A 400 W servo motor stands upright in a robot's base and drives the first axis by a toothed belt. This plate carries the motor and lets the fitter tension the belt.

Take the motor's axis as the origin. The driven pulley's axis is at x = 66. The motor has a 50 mm pilot and four holes for M5 on a 70 mm circle, at 45°; its flange is 7 mm thick and its screws are 12 mm long. The base offers four M5 threads at x = -4 and 20, y = ±37, reached from below. Their screws have 9 mm captive washers. A cable bracket needs two M3 threads at (46, 34) and (58, 34). A harness up to 27 mm thick passes along the driven pulley's axis and must stay free.

Motor mass 1.6 kg; belt pull 66 N rated, 200 N at peak. Tensioning needs 2 mm either way. Dry, closed space. 3,000 a year.

The part is flat, with holes, slots and an odd outline, so it is laser-cut from S235 sheet and tapped, then zinc-plated. Steel gives strong threads in a thin plate.

- It is 5 mm thick: one diameter of M5 thread, and 7 + 5 = 12 mm, so the motor's screws end flush.
- A 50.3 mm hole centres the motor's pilot.
- Four slots, 5.5 mm wide, give 2 mm of travel each way along x. The 9 mm washers bridge them, and their clamping holds the belt's pull by friction.
- The outline reaches out on one side only, to the bracket's threads. From there its edge runs slantwise and passes the driven pulley's axis at 14.6 mm, so a 27 mm harness clears it by about 1 mm with the belt taut.

The model, in build123d:

```python
"""Base motor plate."""

import math
from collections import namedtuple
from build123d import *

Thread = namedtuple("Thread", "pitch clear head key")
METRIC = {3: Thread(0.5, 3.4, 5.5, 2.5), 4: Thread(0.7, 4.5, 7, 3), 5: Thread(0.8, 5.5, 8.5, 4), 6: Thread(1, 6.6, 10, 5), 8: Thread(1.25, 9, 13, 6)}
Frame = namedtuple("Frame", "side flange pilot pilot_h pcd m n shaft shaft_l key key_l key_proud plate belt_mid")  # keys to DIN 6885
FRAME_60 = Frame(60, 7, 50, 3, 70, 5, 4, 14, 28, 5, 20, 2, 5, 21.5)
Toothing = namedtuple("Toothing", "pitch width face land back groove depth tip")
HTD5, HTD3 = Toothing(5, 9, 11, 0.57, 1.17, 3.3, 2.15, 0.48), Toothing(3, 6, 7, 0.38, 0.8, 2, 1.3, 0.28)
Stage = namedtuple("Stage", "form driven driver teeth")
BELT = {1: Stage(HTD5, 42, 24, 60), 2: Stage(HTD5, 42, 38, 102), 3: Stage(HTD5, 32, 30, 120),
        4: Stage(HTD3, 40, 32, 68), 5: Stage(HTD3, 40, 32, 121), 6: Stage(HTD3, 32, 32, 150)}


def pitch_radius(form, teeth):
    return teeth * form.pitch / (2 * math.pi)


def centres(stage):
    """The distance between the pulleys at which the belt is taut."""
    r1, r2 = pitch_radius(stage.form, stage.driven), pitch_radius(stage.form, stage.driver)
    span = length = stage.teeth * stage.form.pitch
    for _ in range(12):
        a = math.asin((r1 - r2) / span)
        span = (length - r1 * (math.pi + 2 * a) - r2 * (math.pi - 2 * a)) / (2 * math.cos(a))
    return span


def polar(r, angle, x=0, y=0):
    return (x + r * math.cos(math.radians(angle)), y + r * math.sin(math.radians(angle)))


def ring(pcd, n, start=None):
    return [polar(pcd / 2, (180 / n if start is None else start) + 360 * k / n) for k in range(n)]


def grid(xs, ys):
    return [(x, y) for x in xs for y in ys]


POST_SCREWS_1 = grid((-70, -46), (-37, 37))
BASE_TIE = (-14, 58)  # the harness hangs from here in a loop under axis 1
BRACKET_SCREWS = [(-24, -6), (-24, 6)]


def arcs(wheels, grow=0):
    """Start, middle and end of each arc of a band drawn anticlockwise round wheels (x, y, r); a negative r is a hollow."""
    hubs = [(Vector(x, y), r + grow) for x, y, r in wheels]
    leaves = [math.atan2((b - a).Y, (b - a).X) - math.acos((ra - rb) / (b - a).length) for (a, ra), (b, rb) in zip(hubs, hubs[1:] + hubs[:1])]
    found = []
    for (hub, r), start, end in zip(hubs, leaves[-1:] + leaves, leaves):
        sweep_by = (end - start) % math.tau if r > 0 else -((start - end) % math.tau)
        found.append([hub + Vector(math.cos(a), math.sin(a)) * r for a in (start, start + sweep_by / 2, end)])
    return found


def outline(wheels, grow=0):
    if len(wheels) == 1:
        return Wire.make_circle(wheels[0][2] + grow, Plane((*wheels[0][:2], 0)))
    bends = arcs(wheels, grow)
    return Wire([edge for a, b in zip(bends, bends[1:] + bends[:1]) for edge in (Edge.make_three_point_arc(*a), Edge.make_line(a[2], b[0]))])


def prism(plane, wheels, low, high, grow=0):
    return Solid.extrude(plane.offset(low) * Face(outline(wheels, grow)), plane.z_dir * (high - low))


def spun(plane, points, at=(0, 0)):
    """Points (r, h) revolved about the plane's normal."""
    half = Face(Wire.make_polygon([(*polar(r, 37), h) for r, h in points]))
    return plane.location * Pos(*at) * Solid.revolve(half, 360, Axis.Z)


class Feature:
    """Metal that is cut away over or under a plane."""

    def __init__(self, kind, name, plane, spots=((0, 0),), spares=False, **sizes):
        self.kind, self.name, self.plane, self.spots, self.spares = kind, name, plane, spots, spares
        self.__dict__.update(sizes)

    def solids(self):
        if self.kind in ("face", "pocket"):
            whole = prism(self.plane, self.wheels, 0, self.height, self.grow)
            return [whole - prism(self.plane, self.wheels, -1, self.height + 1, -self.land) if self.spares else whole]
        if self.kind == "groove":
            way = Pos(0, 0, -self.depth) * Face(outline([(*polar(self.r, self.start), self.d / 2), (0, 0, self.r + self.d / 2 - 0.001),
                                                         (*polar(self.r, self.end), self.d / 2), (0, 0, self.d / 2 - self.r + 0.001)]))
            return [self.plane * Solid.extrude(way, (0, 0, self.depth + 1))]
        return [spun(self.plane, [(0, self.profile[0][1]), *self.profile, (0, self.profile[-1][1])], spot) for spot in self.spots]


def tapped(name, plane, spots, m, depth, fine=None):
    pitch = fine or METRIC[m].pitch
    core, drill = round(m - pitch, 1), depth + 2 * pitch
    return Feature("tap", name, plane, spots, m=m, fine=fine, d=core, depth=depth, drill=drill, profile=[(m / 2, 0.1), (m / 2, -depth), (core / 2, -depth), (core / 2, -drill)])


def machine(features):
    """Cuts the features from the part that is being built."""
    for kinds in (("face",), ("pocket", "back", "groove"), ("drill", "ream", "tap")):
        if solids := [solid for feature in features if feature.kind in kinds for solid in feature.solids()]:
            add(solids, mode=Mode.SUBTRACT, clean=False)
    for feature in features:
        if feature.kind == "bore":
            add(feature.solids(), mode=Mode.SUBTRACT, clean=False)


Flat = namedtuple("Flat", "edge windows t cuts", defaults=((),))


def slots(spots, m, angle=0):
    """Slots along the angle, in which a motor plate slides to tighten its belt."""
    return [[(*polar(end, angle, *spot), METRIC[m].clear / 2) for end in (-2, 2)] for spot in spots]


def motor_screws(frame):
    return ring(frame.pcd, frame.n, 45)


def motor_plate(frame, edge, windows, *cuts):
    top = Plane.XY.offset(frame.plate)
    return Flat(edge, [[(0, 0, frame.pilot / 2 + 0.15)], *windows], frame.plate,
                [tapped("motor threads", top, motor_screws(frame), frame.m, frame.plate + 2), *(tapped("bracket threads", top, spots, 3, frame.plate + 1.2) for spots in cuts)])


SPAN_1 = centres(BELT[1])
PLATE_1 = motor_plate(FRAME_60, [(SPAN_1 - 43, -37, 7), (SPAN_1 - 8, 32, 7), (SPAN_1 - 8, 41, 7), (SPAN_1 - 72, 37, 7), (-26, 26, 7), (-26, -26, 7), (SPAN_1 - 72, -37, 7)],
                      slots([(SPAN_1 + x, y) for x, y in POST_SCREWS_1], 5), [(SPAN_1 + BASE_TIE[0] + y, BASE_TIE[1] + x) for x, y in BRACKET_SCREWS])
sizes = PLATE_1

with BuildPart() as plate:
    with BuildSketch():
        add(Face(outline(sizes.edge)))
        add([Face(outline(window)) for window in sizes.windows], mode=Mode.SUBTRACT)
    extrude(amount=sizes.t)
    machine(sizes.cuts)

result = plate.part
```
